This piece joins a robot's upper arm tube to the shoulder, passes the wires and holds an M3 cable tie mount inside; it carries up to 330 N m in twist or bending, and 5,000 are needed a year. From the coupling's middle plane, the shoulder's flange has its face at −0.1 mm, 126 mm outside and 108 inside, with 16 radial V pockets 8.2 mm wide, flanks at 30° to the face, one pocket 2.5 mm wider, and a 2.4 mm hole for a key pin on a 113.5 mm circle, 11.25° counterclockwise from the wide pocket, seen from the tube. A clamp bored to 119.8 mm, with 30° groove faces, grips both flanges in a space that ends at +7 mm, beside 150 mm housings; the tube, 110 mm outside, starts at +21 mm, is bored to 103 mm for 36 mm, and takes three 1.5 mm pins on a 106.5 mm circle at 0 and ±110° from the wide pocket.

Nearly every surface is round, so I turn it from 6061-T6 and mill only the 16 teeth, 2 mm high. Behind them a vee rim takes the clamp, with 1 mm radii at the roots of its 119 mm neck. A collar of 150 mm continues the housing's outline and flares down to the tube's 110 mm.

The tube slides over a spigot 102.8 mm across and 35 mm long, which leaves 0.1 mm for adhesive. At 330 N m of twist the bond's shear is 330,000 / (2π × 51.4² × 35) = 0.57 MPa, and in bending it peaks at twice that, 330,000 / (π × 51.4² × 35) = 1.14 MPa, so the length serves alignment more than strength. Three pin holes in the shoulder set the teeth's angle to the tube. Inside, a ledge 4 mm thick narrows the 96 mm bore to 80 mm and carries the screw hole for the tie mount, within reach of the open mouth.

The model, in CadQuery:

```python
"""Upper tube root."""

from math import cos, radians, sin, tan
import cadquery as cq

NECK_FILLET = 1
FLANK = 30  # of the coupling's teeth and of the clamp's vee
TEETH, TOOTH_TIP, KEY_EXTRA = 16, 2, 2.5  # one tooth is wider
KEY_PIN = 2
SPRING_PIN_SEAT = 4
LAND_GAP = 0.2  # between the lands, so that the flanks carry
LEAD_IN = 0.5

r = 75  # housing
band = 14  # gap between two housings, which clamp and band fill
ridge_r = 63  # coupling
ridge = 3  # half the vee's width at the ridge
neck_r = 59.5
bore_r = 54
tooth = 2

UPPER_R, UPPER_WALL = 55, 4
SPIGOT, SPIGOT_WALL, BOND = 35, 3, 0.1
SEAT_WALL = 3.5
TUBE_PIN, TUBE_PINS = 1.5, (0, 110, -110)  # in the tube's end face: they clock the teeth, centre the glue line and earth the tube
LEDGE, LEDGE_WIDTH, LEDGE_FILLET = 4, 8, 2  # just inside each tube end's mouth; it carries a cable tie mount

# The toothed piece bonded into a tube: a collar as wide as the joint, then a flare down to the tube.
collar, flare, blend = 4, 6, 4
shoulder = band / 2
tube_z = shoulder + collar + flare + 4
throat_r = UPPER_R - UPPER_WALL - SPIGOT_WALL
ledge_r = throat_r - LEDGE_WIDTH
ledge_z = tube_z - LEDGE
spigot = UPPER_R - SEAT_WALL - BOND


def polar(r, degrees):
    return r * cos(radians(degrees)), r * sin(radians(degrees))


def section(*corners):
    """A half section to revolve about z. A corner is (r, z), (r, z, chamfer) or (r, z, "R", radius)."""
    sketch = cq.Sketch().polygon([c[:2] for c in corners + corners[:1]])
    for r, z, *edge in corners:
        if edge:
            corner = sketch.reset().vertices(cq.selectors.NearestToPointSelector((r, z, 0)))
            sketch = corner.fillet(edge[-1]) if edge[0] == "R" else corner.chamfer(edge[-1])
    return sketch.reset()


def drilled(d, depth):
    """A blind hole along -z, with the drill's point under it."""
    return (
        cq.Workplane("XZ")
        .polyline([(0, 0), (0, -depth - 0.3 * d), (d / 2, -depth), (d / 2, 0)])
        .close()
        .revolve(360, (0, 0, 0), (0, 1, 0))
    )


def vee(r):
    """Half the width of the two flanges together at radius r."""
    return ridge + (ridge_r - r) * tan(radians(FLANK))


def tooth_foot(k):
    """Half the width of tooth k on its land."""
    return (TOOTH_TIP + KEY_EXTRA * (k == 0)) / 2 + tooth / tan(radians(FLANK))


def wedge(k, bottom):
    """Tooth k as a radial prism, from the toothed flange's land down to z = bottom."""
    foot = tooth_foot(k)
    tip = foot - (LAND_GAP / 2 - bottom) / tan(radians(FLANK))
    return (
        cq.Workplane("YZ", origin=(bore_r - 1, 0, 0))
        .polyline([(foot, LAND_GAP / 2), (-foot, LAND_GAP / 2), (-tip, bottom), (tip, bottom)])
        .close()
        .extrude(ridge_r - bore_r + 2)
        .rotate((0, 0, 0), (0, 0, 1), 360 * k / TEETH)
    )


def tooth_ring():
    teeth = wedge(0, LAND_GAP / 2 - tooth)
    for k in range(1, TEETH):
        teeth = teeth.union(wedge(k, LAND_GAP / 2 - tooth))
    ring = cq.Workplane("XY").circle(ridge_r).circle(bore_r).extrude(band, both=True)
    return teeth.intersect(ring)


profile = section(
    (bore_r, LAND_GAP / 2),
    (ridge_r, LAND_GAP / 2),
    (ridge_r, ridge),
    (neck_r, vee(neck_r), "R", NECK_FILLET),
    (neck_r, shoulder, "R", NECK_FILLET),
    # From the collar's face to the spigot's tip.
    (r, shoulder),
    (r, shoulder + collar, "R", blend),
    (UPPER_R, shoulder + collar + flare, "R", blend),
    (UPPER_R, tube_z),
    (spigot, tube_z),
    (spigot, tube_z + SPIGOT, 1),
    # From the spigot's tip over the ledge to the teeth.
    (throat_r, tube_z + SPIGOT, LEAD_IN),
    (throat_r, tube_z, "R", LEDGE_FILLET),
    (ledge_r, tube_z, LEAD_IN),
    (ledge_r, ledge_z, LEAD_IN),
    (throat_r, ledge_z),
    (bore_r, shoulder + collar - 1),
)
end = cq.Workplane("XZ").placeSketch(profile).revolve(360, (0, 0, 0), (0, 1, 0))
end = end.union(tooth_ring())

# On the land beside the wide tooth.
key_pin = polar((bore_r + neck_r) / 2, 180 / TEETH)
end = end.cut(
    drilled(KEY_PIN, SPRING_PIN_SEAT)
    .rotate((0, 0, 0), (1, 0, 0), 180)
    .translate((*key_pin, LAND_GAP / 2))
)

for angle in TUBE_PINS:
    end = end.cut(drilled(TUBE_PIN, SPRING_PIN_SEAT).translate((*polar(UPPER_R - SEAT_WALL / 2, angle), tube_z)))

mount = cq.Workplane("XY", origin=(LEDGE_WIDTH / 2 - throat_r, 0, ledge_z)).circle(3 / 2).extrude(LEDGE)
end = end.cut(mount)

result = end
```
